- Holds a cable bundle where it leaves the round mouth of a robot's shoulder, so that the joint's motion doesn't pull on the plugs inside.
- Datum: the joint's axis.
- Two M3 spacers end in one plane across the mouth, at 30.5 mm either side of the axis and 30.5 below it.
- A motor's flat end lies 2 mm behind that plane.
- Sliding shoes turn round the mouth in front of and behind that plane, from radius 49 mm outward.
- The bundle, twelve cables of up to 4 mm, sits in a split grommet that wants a 36 × 14 mm slot in 2 mm sheet, centred 36.5 below the axis.
- The cables already have plugs on when the part goes in.
- Load: the tug of a coil that winds through ±110°.
- 300 a year, dry.

With plugs already on, the cables can't be threaded through a closed hole. So the slot is open at the top by a 6 mm slit, which passes a 4 mm cable, and the split grommet closes round them afterwards.

The shoes limit the outline to a circle. I take 96 mm across, which clears them by 1 mm, and cut it off 24 mm below the axis. What is left is a segment about 83 mm wide and 24 high, with just enough height for slot and screws.

The grommet asks for 2 mm sheet. Below the slot only about 3 mm of metal remains at the narrowest place, so I use DC01 steel, not aluminium. It is laser-cut flat, tumbled and zinc-plated. The corners are rounded by 2 mm and the slit's lips by 1, so that they don't nick a cable on its way in.

The part in CadQuery (millimetres):

```python
"""Harness bracket. Holds the harness in the drum's mouth, clear of the slide shoes that turn round it. The cables go in by its slit."""

import cadquery as cq

CLEAR = {3: 3.4, 4: 4.5, 5: 5.5, 6: 6.6}
MOUTH_GROMMET_HOLE = (36, 14)
BRACKET_D = 96
BRACKET_T = 2
BRACKET_TOP = -24
BRACKET_SLOT_Z = -36.5
BRACKET_SLIT = 6
BRACKET_SCREW = 30.5

BRACKET_SCREWS = [(s * BRACKET_SCREW, -BRACKET_SCREW) for s in (-1, 1)]

below_top = (
    cq.Workplane("XY")
    .center(0, BRACKET_TOP - BRACKET_D / 2)
    .rect(BRACKET_D, BRACKET_D)
    .extrude(BRACKET_T)
)
grommet_hole = (
    cq.Workplane("XY")
    .center(0, BRACKET_SLOT_Z)
    .slot2D(*MOUTH_GROMMET_HOLE)
    .extrude(BRACKET_T)
)
slit = (
    cq.Workplane("XY")
    .center(0, BRACKET_TOP)
    .rect(BRACKET_SLIT, MOUTH_GROMMET_HOLE[1])
    .extrude(BRACKET_T)
)
screw_holes = (
    cq.Workplane("XY")
    .pushPoints(BRACKET_SCREWS)
    .circle(CLEAR[3] / 2)
    .extrude(BRACKET_T)
)

bracket = (
    cq.Workplane("XY")
    .circle(BRACKET_D / 2)
    .extrude(BRACKET_T)
    .intersect(below_top)
    .edges("|Z")
    .fillet(2)
    .cut(grommet_hole)
    .cut(slit)
    .edges("|Z")
    .filter(lambda e: abs(e.Center().x) < BRACKET_SLIT)
    .fillet(1)
    .cut(screw_holes)
)

result = bracket
```
